On the front of a robot's column, about 1 m above the floor, a coloured surround frames a depth camera and lets a small speaker be heard; 600 are made a year for indoor use, and it carries no load. It covers an opening 98 wide and 72 high in a 1.2 mm steel skin, whose centre is 4 mm below the surround's own centre, the datum here. The camera, 90 mm wide and tilted 15 degrees down, looks out through a zone centred 11 mm above the datum and reaches 15 mm in front of the skin, a black light funnel 10 mm deep is to be glued in front of it, and the speaker, 44 x 16 mm, sits behind a point 30 mm below the datum.

Depth comes first: 15 mm for the camera, 10 for the funnel and a 2.5 mm wall make 27.5, so the bezel stands 28 mm out.

It is seen up close and needs bosses, sloped faces and a clean opening, so I mould it in coloured ABS. The tool is small and needs no slides, because every face leans toward the opening direction.

The rim is 130 x 94 mm and covers the skin's opening all round. From it the sides slope to a face of 110 x 62 mm, set 11 mm up to centre on the camera. The window is 94 x 46 mm, with the funnel glued behind its border. A slot of 62 x 4 mm lets the speaker out.

Two 5.6 mm bosses, outside the skin's opening, take tapping screws from behind, so none show. Their pilots are cored 20 mm deep, far past the screws. At 10 mm each boss would be solid beyond its pilot, about 6 mm thick where it runs into the 2.5 mm slope, and would leave a sink mark on the side that people see. The pilots taper from 2.4 mm at the mouth, which lets the screws bite, to 2 mm at the inner end. In front of that flat end the wall is 2.6 mm at its thinnest, but about 4.4 mm on the side toward the window, so a slighter mark may still show there, and the first mouldings must be looked at for it. Inside, rim and slopes meet in a 2.5 mm radius, which leaves no notch there.

The model, in build123d:

```python
"""Bezel. Its origin is the datum, on the front of the skin; y runs up the column, and z out from the skin."""

import math
from build123d import *

BEZEL_W = 130
BEZEL_H = 94
BEZEL_R = 9
BEZEL_RIM, BEZEL_D, FACE_W, FACE_H, FACE_UP = 8, 28, 110, 62, 11
WINDOW_W = 94
WINDOW_H = 46
VOICE_L, VOICE_W, VOICE_DOWN = 62, 4, 30
SHELL = 2.5
BEZEL_SCREWS = [(x, -19) for x in (-55, 55)]
BEZEL_BOSS_D, BEZEL_PILOT_D, BEZEL_PILOT_L = 5.6, 2, 20  # the pilots for ST2.9 tapping screws open to 2.4 at the mouth, and run deep against sink marks
UP = (Align.CENTER, Align.CENTER, Align.MIN)


def tan(angle):
    return math.tan(math.radians(angle))


def sin(angle):
    return math.sin(math.radians(angle))


def cos(angle):
    return math.cos(math.radians(angle))


def rounded(w, h, r, at=(0, 0)):
    with BuildSketch(mode=Mode.PRIVATE) as sketch:
        with Locations(at):
            RectangleRounded(w, h, r)
    return sketch.sketch


def outline(*corners):
    """A closed outline through corners (x, y) or (x, y, radius)."""
    points = [c[:2] for c in corners]
    clockwise = sum(a[0] * b[1] - a[1] * b[0] for a, b in zip(points, points[1:] + points[:1])) < 0
    with BuildSketch(mode=Mode.PRIVATE) as sketch:
        Polygon(*(points[::-1] if clockwise else points), align=None)
        for x, y, radius in (c for c in corners if len(c) == 3):
            fillet(sketch.vertices().sort_by_distance((x, y, 0))[0], radius)
    return sketch.sketch


def tub(w, l, r, rows, blend=0):
    """A solid on a rounded rectangle, through rows (z, inset) or (z, inset, radius); the edges above the first row are blended."""
    with BuildPart(mode=Mode.PRIVATE) as body:
        side = [(r - inset, z, blend) if blend and k and not own else (r - inset, z, *own) for k, (z, inset, *own) in enumerate(rows)]
        profile = outline((0, rows[0][0]), *side, (0, rows[-1][0]))
        x, y = w / 2 - r, l / 2 - r
        with Locations((0, 0, (rows[0][0] + rows[-1][0]) / 2)):
            Box(2 * x, 2 * y, abs(rows[-1][0] - rows[0][0]))
        for k, (corner, run) in enumerate((((x, y), y), ((-x, y), x), ((-x, -y), y), ((x, -y), x))):
            face = Location((*corner, 0), (0, 0, 90 * k)) * (Plane.XZ * profile)
            revolve(face, axis=Axis((*corner, 0), (0, 0, 1)), revolution_arc=90)
            extrude(face, amount=2 * run, dir=(sin(90 * k), -cos(90 * k), 0))
    return body.part


def pegs(places, d, z0, z1, draft=1, mode=Mode.ADD):
    """Moulded bosses or core pins that taper from z0 to their diameter d at z1."""
    root = d / 2 + abs(z1 - z0) * tan(draft)
    with Locations(*[(x, y, min(z0, z1)) for x, y in places]):
        Cone(*((root, d / 2) if z1 > z0 else (d / 2, root)), abs(z1 - z0), align=UP, mode=mode)


def bezel_form(inset=0, past=0):
    lean, knee = BEZEL_RIM * tan(2), BEZEL_RIM - 0.4 * inset
    with BuildPart(mode=Mode.PRIVATE) as form:
        loft([Plane.XY.offset(-past) * rounded(BEZEL_W - 2 * inset, BEZEL_H - 2 * inset, BEZEL_R - inset),
              Plane.XY.offset(knee) * rounded(BEZEL_W - 2 * (inset + lean), BEZEL_H - 2 * (inset + lean), BEZEL_R - inset - lean),
              Plane.XY.offset(BEZEL_D - inset) * rounded(FACE_W - 1.3 * inset, FACE_H - 1.2 * inset, BEZEL_R - inset - lean, (0, FACE_UP - 0.25 * inset))], ruled=True)
        fillet(form.edges().group_by(Axis.Z)[-1], 3 - 0.8 * inset)
        if inset:  # inside, the rim runs into the slopes without a notch
            fillet(form.edges().filter_by_position(Axis.Z, knee - 0.01, knee + 0.01), SHELL)
    return form.part


def voice_slot():
    return Pos(0, -VOICE_DOWN) * tub(VOICE_L, VOICE_W, 1.8, [(BEZEL_RIM, 0.2), (BEZEL_D, -0.2)])


with BuildPart() as posts:
    pegs(BEZEL_SCREWS, BEZEL_BOSS_D, BEZEL_D, 0, 0.6)
    add(bezel_form(SHELL / 2, 1), mode=Mode.INTERSECT)
with BuildPart() as bezel:
    add(bezel_form())
    add(bezel_form(SHELL, 1), mode=Mode.SUBTRACT)
    add(posts.part)
    pegs(BEZEL_SCREWS, BEZEL_PILOT_D, 0, BEZEL_PILOT_L, 0.6, Mode.SUBTRACT)
    with Locations((0, FACE_UP)):
        add(tub(WINDOW_W, WINDOW_H, 5, [(BEZEL_D - SHELL - 0.5, 0), (BEZEL_D + 1, -0.2)]), mode=Mode.SUBTRACT)
    add(voice_slot(), mode=Mode.SUBTRACT)

result = bezel.part
```
